The small turning head on top of a drone carries a distance sensor. Design its floor, which joins the head to its drive spindle.

Origin: the spindle's axis at the head's underside, y to the rear. A fixed collar lies 0.2 mm below, and inside it the end of the spindle's fixed bearing, 9.7 mm across, only 0.05 mm below, so nothing may hang down. The spindle comes up through the floor to z 3.6. It is 7.2 mm across with a flat 0.4 mm deep facing 206°, leans in by 0.55° a side, and is hollow for the sensor's lead. It must hold without slip at 0.009 N m.

The sensor's board is 16 mm wide and 0.9 mm thick. It stands upright, facing forward, with its back at y -2.85 and its lower edge at z 3.6.

A removable cover sits on the floor from z 1.2 up. Its outline is x ±10.6, y -9.6 to 12, with ears out to x ±14.5. The ears run from y -4.8 to 7 at the root and from y -3 to 5.2 at the end. The rear corners have a radius of 3.4 mm, the front corners and the ears' outer ones 0.6 mm. It is held down at (±11.7, 1.1), z 6.6. Quantity: 50,000 a year.

Everything stands on one flat plate, so the piece moulds in ABS without slides. The plate is 1.2 mm thick and follows the cover's outline, ears included, so the two read as one body.

In the middle a hub 9.7 mm across rises to z 3.6. Its flatted bore is 0.1 mm smaller than the spindle and has the same taper, so the spindle presses in along its whole length. The flat carries the torque, and the grip keeps the head from working loose.

Two posts flank the hub for the sensor. Each is cut back at the front above z 3.6: the board stands on the ledge, leans against the face at y -2.85 and has 0.1 mm of room at each side. Glue on the posts keeps it from tipping forward.

Two 3 mm bosses in the ears rise to z 6.6 with cored holes for 1.4 mm thread-forming screws, driven from above through the cover.

The part in CadQuery (millimetres):

```python
"""Turret base: the turning head's floor. It is drawn at its height in the drone: the underside, z 0 in the brief, lies at HEAD_Z."""

import math
import cadquery as cq

WALL = 1.2
PIN_DRAFT = 0.55
BOSS_DRAFT = 0.6
TINY_PILOT = 1.1
TINY_BOSS = 3.0
KEY_FLAT = 0.4
KEY_GRIP = 0.1
HEAD = (10.6, -9.6, 12)
HEAD_Z = 89.4
EAR = (14.5, -4.2, 6.4)
EAR_SCREW = (11.7, 1.1)
EAR_SEAT = 96
HUB_TOP = 93
SCAN_ANGLE = 116
SPINDLE_D = 7.4
SPINDLE_BOSS = 9.7


def level(z):
    return cq.Workplane("XY", origin=(0, 0, z))


def key(z0, z1, grow, d, draft):
    """The spindle's flatted shape, cut out here as the hub's bore; its flat faces +y until it is turned by SCAN_ANGLE."""
    r = d / 2 + grow
    flat = d / 2 - KEY_FLAT + grow
    half = math.sqrt(r**2 - flat**2)
    return (
        level(z0)
        .moveTo(-half, flat)
        .threePointArc((0, -r), (half, flat))
        .close()
        .extrude(z1 - z0, taper=draft)
    )


def head_plan():
    (half, front, back), (out, start, end) = HEAD, EAR
    right = [
        (half, front),
        (half, start - 0.6),
        (out, start + 1.2),
        (out, end - 1.2),
        (half, end + 0.6),
        (half, back),
    ]
    return right + [(-x, y) for x, y in reversed(right)]


EAR_SCREWS = [EAR_SCREW, (-EAR_SCREW[0], EAR_SCREW[1])]

floor = HEAD_Z + WALL
base = (
    level(HEAD_Z)
    .polyline(head_plan())
    .close()
    .extrude(WALL)
    .edges("|Z and (<Y or <X or >X)")
    .fillet(0.6)
    .edges("|Z and >Y")
    .fillet(3.4)
)

# The spindle's hub, screw bosses and the sensor's slot
hub = level(floor).circle(SPINDLE_BOSS / 2).extrude(HUB_TOP - floor, taper=BOSS_DRAFT)
bore = key(HEAD_Z, HUB_TOP, -KEY_GRIP / 2, SPINDLE_D - 0.2, PIN_DRAFT).rotate(
    (0, 0, 0), (0, 0, 1), SCAN_ANGLE
)
base = base.union(hub).cut(bore)

ear_bosses = (
    level(floor)
    .pushPoints(EAR_SCREWS)
    .circle(TINY_BOSS / 2)
    .extrude(EAR_SEAT - floor, taper=BOSS_DRAFT)
)
# Cored holes for thread-forming screws
pilots = (
    level(EAR_SEAT)
    .pushPoints(EAR_SCREWS)
    .circle((TINY_PILOT + 0.05) / 2)
    .extrude(floor - EAR_SEAT, taper=PIN_DRAFT)
)
base = base.union(ear_bosses).cut(pilots)

posts = (
    level(floor)
    .pushPoints([(7.75, -2.8), (-7.75, -2.8)])
    .rect(2.7, 2.2)
    .extrude(HUB_TOP + 3 - floor, taper=PIN_DRAFT)
)
slot = level(HUB_TOP).center(0, -3.675).rect(2 * 8.1, 1.65).extrude(4)
base = base.union(posts).cut(slot)

result = base
```
